- Job: carry the twelve cells of the middle panel in a folding solar panel, keep them flat, and serve as their wiring base and white background.
- Datum: panel centre, x along the row of panels.
- Cells: 0.15 mm silicon over 252 x 259 mm (x by y), seen through a 260 x 269 mm window.
- Seams run at x = ±132 and y = ±136.5, and stop at the wire joints. The needle cannot pass rigid material.
- Four foil ribbons, 5 x 0.1 mm, come through to the back at (±5, ±90), their width along x.
- Two insulated wires, 1.3 mm thick, arrive at each end, near y = +60 at the +x end and y = -60 at the -x end. Potting 22 mm wide covers the joints, from 131 to 138.5 mm out. Tugs must not reach the solder.
- Current 2.02 A; -20 to +65 °C.
- Mass at most 150 g.
- 20,000 a year.

The cells need a flat, stiff base that also carries copper, so this is a glass-epoxy circuit board with white solder mask, etched, drilled and routed. At 1 mm it weighs 260 x 269 x 0.00185 = 129 g; a 1.6 mm board would weigh 207 g.

The body fills the window, 260 x 269 mm, and so stays 2 mm inside every seam. Only the wire joints reach past it, on two ears that stand out 7.5 mm. They are 26 mm wide, so 2 mm of board shows on either side of the potting.

In each ear two 1.5 mm holes let the 1.3 mm wires pass down through the board before they are soldered. A tug then bears on the hole's edge first. The stripped ends, about 0.7 mm thick, come up again through plated holes beside these, to be soldered there; with the relief holes alone, they would have no copper to join. The four plated holes are 1 mm in finished diameter, 0.3 mm wider than the ends, at (134.3, 60), (134.3, 52), (-134.3, -60) and (-134.3, -68). Four slots of 7 x 1 mm pass the ribbons with 1 mm to spare at each end. Outside corners have a 1 mm radius.

The part in FreeCAD (millimetres):

```python
"""Backing board."""

import FreeCAD as App
import Part
from FreeCAD import Vector

CELL_L = 125
CELL_GAP = 2
PAD_X = 58.5
COLUMN_X = (CELL_L + CELL_GAP) / 2
WINDOW_L = 260
WINDOW_W = 269
LAMINATE_L = 275
BOARD_R = 1
BACKING_T = 1
RIBBON_X = COLUMN_X - PAD_X
RIBBON_Y = 90
PASS_L = 7
PASS_W = 1
EAR_SIDES = [(1,), (-1, 1), (-1,)]
EAR_Y = 60
EAR_W = 26
LAND_X = 134.3
LAND_PITCH = 8
LAND_D = 1  # finished, after plating
RELIEF_D = 1.5
RELIEF_STEP = 2.8
WIRE_HOLES = [(0, -RELIEF_STEP), (-LAND_PITCH, RELIEF_STEP - LAND_PITCH)]  # series wire and return, y from the ear's middle: plated hole, relief hole
sides = EAR_SIDES[1]

board = Part.makeBox(WINDOW_L, WINDOW_W, BACKING_T, Vector(-WINDOW_L / 2, -WINDOW_W / 2, 0))
ear_l = LAMINATE_L - WINDOW_L
ears = [
    Part.makeBox(ear_l, EAR_W, BACKING_T, Vector(side * WINDOW_L / 2 - ear_l / 2, side * EAR_Y - EAR_W / 2, 0))
    for side in sides
]
board = board.multiFuse(ears).removeSplitter()
upright = [e for e in board.Edges if abs(e.tangentAt(e.FirstParameter).z) > 0.99]
board = board.makeFillet(BOARD_R, upright)

cuts = [
    Part.makeCylinder(RELIEF_D / 2, BACKING_T + 2, Vector(side * LAND_X, side * EAR_Y + relief, -1))
    for side in sides for _, relief in WIRE_HOLES
]

# Plated holes for the wires' stripped ends
cuts += [
    Part.makeCylinder(LAND_D / 2, BACKING_T + 2, Vector(side * LAND_X, side * EAR_Y + land, -1))
    for side in sides for land, _ in WIRE_HOLES
]

r = PASS_W / 2
x = PASS_L / 2 - r
outline = Part.Wire([
    Part.LineSegment(Vector(-x, -r, -1), Vector(x, -r, -1)).toShape(),
    Part.Arc(Vector(x, -r, -1), Vector(x + r, 0, -1), Vector(x, r, -1)).toShape(),
    Part.LineSegment(Vector(x, r, -1), Vector(-x, r, -1)).toShape(),
    Part.Arc(Vector(-x, r, -1), Vector(-x - r, 0, -1), Vector(-x, -r, -1)).toShape(),
])
slot = Part.Face(outline).extrude(Vector(0, 0, BACKING_T + 2))
cuts += [
    slot.translated(Vector(i * RIBBON_X, j * RIBBON_Y, 0))
    for i in (-1, 1) for j in (-1, 1)
]

board = board.cut(cuts)

result = board
Part.show(result)
```
